Front and rear of a robot's chest are closed by this panel, which holds two shoulder servos and the neck in line and may hit the table when the 1 kg robot falls; 4,000 a year. From the middle of its top row of holes, M2 screws go into connectors at x ±10, ±21.5 and ±41.5 mm, y 0 and -20, and at the rear a backpack is screwed on from inside at x ±41.5, y -30 and -40. Below it sits a battery box with a round hub, 25.8 mm across, centred at y -52, with two 1.5 mm pegs at x ±21.5, y -41.8, and with screw heads 3.6 mm across that stand 0.8 mm proud at x ±17.5, y -41. A ring 36.6 mm across in front, and the backpack at the rear, are screwed to the hub and hold the panel's lower edge against the box; the outside is in view and should look plain and flat.

One shape serves front and rear. It is symmetrical from side to side, so a single mould makes both. I choose ABS, which is tough in a fall and leaves a clean visible face.

The panel is about 91 x 56 mm and 2.5 mm thick. Pockets 1.1 mm deep in the back leave a 1.4 mm skin between ribs, which saves mass. The ribs are 0.8 mm wide, 57% of the skin, as ABS wants 60% at most behind a face in view: at 1 mm they would be 71%, and could show through as faint sunken lines. The full thickness stays round every screw. The heads of the connectors' screws are sunk 1 mm from outside, with 1.5 mm under them; those of the backpack's screws lie on the back.

A notch of 13 mm radius in the lower edge fits over the box's hub with 0.1 mm of play and locates the panel. The pegs enter 1.8 mm holes with 0.3 mm of play, so they never fight the hub. They stop the panel turning, and also lifting, as the notch is only half round. Two of the pockets are placed over the box's screw heads.

The lower corners are cut off and the outer corners rounded; the two beside the notch stay square, under the ring or the backpack. The gate lies in the top edge, out of the visible face.

To keep the face plain, it has only the holes that screws and pegs use. Columns with a hole every 10 mm would add six at y -10, two at x ±21.5, y -30 and two at x ±10, y -30, and nothing would go into these ten. The backpack's four holes are seen empty in front, as one shape serves both sides. They have no sinks, as no head would lie in them; plain 2.2 mm holes show less than sinks 3.9 mm across, and give the backpack's screws the full 2.5 mm to clamp.

The model, in build123d:

```python
"""Body panel."""

from build123d import *

DRAFT = 0.5
CLEAR_2 = 2.2
SINK_2 = 3.9
HOLE_PITCH = 20
ROW = 10
PANEL_T = 2.5
PANEL_SKIN = 1.4
PANEL_RIB = 0.8  # at most 60% of the skin, so that no rib shows through the face
PANEL_SINK = 1
PANEL_HALF, PANEL_TOP, PANEL_BOTTOM, PANEL_CHAMFER, NOTCH_R = 45.3, 3.6, -52, 8.3, 13
UNIT_X = 31.5  # middle of the shoulder servos' connectors
PANEL_COLUMNS = (HOLE_PITCH / 2, UNIT_X - HOLE_PITCH / 2, UNIT_X + HOLE_PITCH / 2)
PEG_AT = (UNIT_X - HOLE_PITCH / 2, -41.8)
PEG_HOLE = 1.8
BOX_SCREW_X = 17.5
BOX_LUG_Z = 11


def wall(sketch, z0, z1, draft=DRAFT, mode=Mode.ADD):
    """Extrudes a sketch from z0 to z1, narrowing by the mould's draft."""
    neutral = Plane((0, 0, z0), z_dir=(0, 0, z1 - z0))
    solids = [Solid.extrude(face.moved(Location((0, 0, z0))), (0, 0, z1 - z0)) for face in sketch.faces()]
    if draft:
        solids = [s.draft([f for f in s.faces() if abs(f.normal_at().Z) < 0.5], neutral, draft) for s in solids]
    add(solids, mode=mode)


def discs(points, d):
    with BuildSketch() as sketch:
        with Locations(*points):
            Circle(d / 2)
    return sketch.sketch


def pads(points, length, width, radius=0):
    with BuildSketch() as sketch:
        with Locations(*points):
            RectangleRounded(length, width, radius) if radius else Rectangle(length, width)
    return sketch.sketch


def bore(points, d, z0, z1):
    wall(discs(points, d), z0, z1, 0, Mode.SUBTRACT)


def rim(builder, z):
    """The outer edges of the faces that lie level at z."""
    level = [f for f in builder.faces().filter_by(Plane.XY) if abs(f.center().Z - z) < 1e-4]
    return [edge for face in level for edge in face.outer_wire().edges()]


def panel_outline(inset=0.0):
    x, top, bottom, cut = PANEL_HALF - inset, PANEL_TOP - inset, PANEL_BOTTOM + inset, PANEL_CHAMFER - inset * 0.6
    with BuildSketch() as sketch:
        Polygon((-x, top), (-x, bottom + cut), (cut - x, bottom), (x - cut, bottom), (x, bottom + cut), (x, top), align=None)
        fillet(sketch.vertices(), 3.6 - inset)
        with Locations((0, PANEL_BOTTOM)):
            Circle(NOTCH_R + inset, mode=Mode.SUBTRACT)
    return sketch.sketch


sunk = [(side * x, -row * ROW) for x in PANEL_COLUMNS for row in (0, 2) for side in (-1, 1)]  # the connectors' screws
pack = [(side * PANEL_COLUMNS[-1], -row * ROW) for row in (3, 4) for side in (-1, 1)]  # the backpack's screws, whose heads lie on the back
pegs = [(side * PEG_AT[0], PEG_AT[1]) for side in (-1, 1)]
with BuildSketch() as waffle:
    add(panel_outline(1.5))
    add(pads([(0, y) for y in (-5, -15, -25, -35.5)], 2 * PANEL_HALF, PANEL_RIB), mode=Mode.SUBTRACT)
    add(pads([(x, -25) for x in (-35.5, -15.75, 0, 15.75, 35.5)], PANEL_RIB, 60), mode=Mode.SUBTRACT)
    add(discs(sunk + pack, 5.8), mode=Mode.SUBTRACT)
    add(discs(pegs, 4.2), mode=Mode.SUBTRACT)
    add(pads([(side * (BOX_SCREW_X - 0.15), PANEL_BOTTOM + BOX_LUG_Z) for side in (-1, 1)], 4.5, 4.4))  # room for the heads of the box's screws
with BuildPart() as panel:
    wall(panel_outline(), 0, PANEL_T, 1)
    fillet(rim(panel, PANEL_T), 0.8)
    wall(Sketch([bay for bay in waffle.faces() if bay.area > 8]), 0, PANEL_T - PANEL_SKIN, 0, Mode.SUBTRACT)
    bore(sunk + pack, CLEAR_2, 0, PANEL_T)
    bore(sunk, SINK_2, PANEL_T - PANEL_SINK, PANEL_T)
    bore(pegs, PEG_HOLE, 0, PANEL_T)

result = panel.part
```
